Hollow spindle that turns a wafer arm's head. Heights in mm from the upper bearing's underside; angles from +x.

- Bearings: 20 × 32 × 7 at 0 to 7, pressed on; 17 × 26 × 5 at −82 to −77, sliding. Preload pushes the spindle down.
- Drive gear, bore 20: −71.5 to −58, on a 20 × 1.2 circlip; set screw at −61.7, 180°.
- Feedback gear, bore 20: −12.5 to −2; set screw at −5.5, 0°.
- Two collars, bore 20: set screws at −17.75 and −26.25, 90°.
- Pedestal clamp, bore 18: from 15.5 up; its 3 mm key pin at 23, 90°, reaches to 7.5 from the axis.
- Inside: a 10 mm shaft. Its flag, 4.5 wide and 6 high, sticks out at −47, 0°, and swings ±69°.

Torque 2.7 N·m from drive gear to pedestal; a knock adds 7 N·m of tilt at the upper bearing. 200 a year.

Everything slides on from one end or the other, on either side of a 23 mm collar, 2 mm thick, that stops the upper bearing. Below it the spindle is 20 mm, then 17 mm for the lower bearing, whose inner ring takes the preload on the step. Above it the 20 mm seat steps down to 18 mm for the clamp.

I turn it from 303 stainless bar, 108.5 mm long, mill the details and grind the seats. The 14 mm bore leaves 2 mm round the inner shaft. Flats 0.5 mm deep keep set-screw burrs off the sliding diameters. A 3 mm notch in the top takes the key pin and fixes the heading.

The flag needs a port 8 mm high that removes slightly over half the tube. This is the weakest section. Torsion there is 3 × 2700 / (24.7 × 3²) = 36 MPa. The knock leaves 84 N × 36.5 mm of bending at the port's upper edge, about 35 MPa more. Both are moderate for this steel.

The part in CadQuery (millimetres):

```python
"""Spindle."""

import cadquery as cq

LEAD_IN = 0.3
SLIP, CLOSE_SLIP = 0.02, 0.01  # come off a shaft that slides into a reamed hole (a bought dowel's goes on the hole), and off a ground one that slides into a bearing
LIGHT_PRESS = 0.01
B6803 = (17, 26, 5, 19.9)
B6804 = (20, 32, 7, 23.8)
FLAT = 0.5
BASE_Z = 15.5
PEDESTAL_Z = 28.5
KEY_PIN = 3
KEY_PIN_Z = 23
DECK_TOP_Z = -77
FRICTION_T = 1
PINION_W = 6
THETA_W = 5
CLUTCH_Z = -84
CLUTCH_COLLAR = 11
PINION_Z = CLUTCH_Z + CLUTCH_COLLAR + FRICTION_T
THETA_GEAR_Z = PINION_Z + (PINION_W - THETA_W) / 2
GROOVE_D = 19
GROOVE_W = 1.3
SPINDLE_D, SPINDLE_BORE, SPINDLE_COLLAR, SPINDLE_COLLAR_T, SPINDLE_TOP_D = 20, 14, 23, 2, 18
SPINDLE_Z, SPINDLE_TOP_Z, SPINDLE_FLAT_L = DECK_TOP_Z - 6, PEDESTAL_Z - 3, 5
PORT_Z, PORT_H, PORT_FLOOR = -47, 8, -1
SENSE_W = 4
SENSE_Z = -12.5
COLLAR_T = 6.5
SPACER_T = 2
STOP_Z, FLAG_Z = (SENSE_Z + COLLAR_T / 2 - k * (SPACER_T + COLLAR_T) for k in (1, 2))


def slab(x0, x1, y0, y1, z0, z1):
    return cq.Workplane("XY").box(x1 - x0, y1 - y0, z1 - z0, centered=False).translate((x0, y0, z0))


def stepped(steps, bore=0):
    """The half section of a turned piece, from (diameter, from, to) along z. Ends and the bore's mouths are chamfered."""
    points = []
    for k, (d, z0, z1) in enumerate(steps):
        low, high = (k == 0, k == len(steps) - 1)
        points += [(d / 2 - LEAD_IN, z0), (d / 2, z0 + LEAD_IN)] if low else [(d / 2, z0)]
        points += [(d / 2, z1 - LEAD_IN), (d / 2 - LEAD_IN, z1)] if high else [(d / 2, z1)]
    z0, z1, r = steps[0][1], steps[-1][2], bore / 2
    points += [(r + LEAD_IN, z1), (r, z1 - LEAD_IN), (r, z0 + LEAD_IN), (r + LEAD_IN, z0)] if bore else [(0, z1), (0, z0)]
    return cq.Workplane("XZ").polyline(points).close()


SPINDLE_STEPS = [(B6803[0] - CLOSE_SLIP, SPINDLE_Z, DECK_TOP_Z), (SPINDLE_D - SLIP, DECK_TOP_Z, -SPINDLE_COLLAR_T), (SPINDLE_COLLAR, -SPINDLE_COLLAR_T, 0), (B6804[0] + LIGHT_PRESS, 0, BASE_Z), (SPINDLE_TOP_D - SLIP, BASE_Z, SPINDLE_TOP_Z)]
THETA_SCREW, SENSE_SCREW = THETA_W + 4.8, SENSE_W + 3
THETA_FLAT, SENSE_FLAT, COLLAR_FLATS = THETA_GEAR_Z + THETA_SCREW, SENSE_Z + SENSE_SCREW, [STOP_Z, FLAG_Z]
NOTCH_Z = KEY_PIN_Z - 0.5  # the middle of the notch's round end


def make_washer(outside, inside, thick):
    return cq.Workplane("XY").circle(outside / 2).circle(inside / 2).extrude(thick)


spindle = stepped(SPINDLE_STEPS, SPINDLE_BORE).revolve(360, (0, 0, 0), (0, 1, 0))
spindle = spindle.cut(make_washer(SPINDLE_COLLAR, GROOVE_D, GROOVE_W).translate((0, 0, THETA_GEAR_Z - GROOVE_W)))  # for the circlip
for z, facing in ((THETA_FLAT, 180), (SENSE_FLAT, 0), *[(z, 90) for z in COLLAR_FLATS]):  # for the set screws of gears and collars
    flat = slab(SPINDLE_D / 2 - FLAT, SPINDLE_D, -SPINDLE_D / 2, SPINDLE_D / 2, z - SPINDLE_FLAT_L / 2, z + SPINDLE_FLAT_L / 2)
    spindle = spindle.cut(flat.rotate((0, 0, 0), (0, 0, 1), facing))
notch = (  # notch for the key pin
    cq.Workplane("XZ")
    .center(0, SPINDLE_TOP_Z)
    .slot2D(2 * (SPINDLE_TOP_Z - NOTCH_Z) + KEY_PIN, KEY_PIN, 90)
    .extrude(-SPINDLE_D / 2)
)
spindle = spindle.cut(notch)
spindle = spindle.cut(slab(PORT_FLOOR, SPINDLE_D, -SPINDLE_D, SPINDLE_D, PORT_Z - PORT_H / 2, PORT_Z + PORT_H / 2))  # port for the swing flag

result = spindle
```
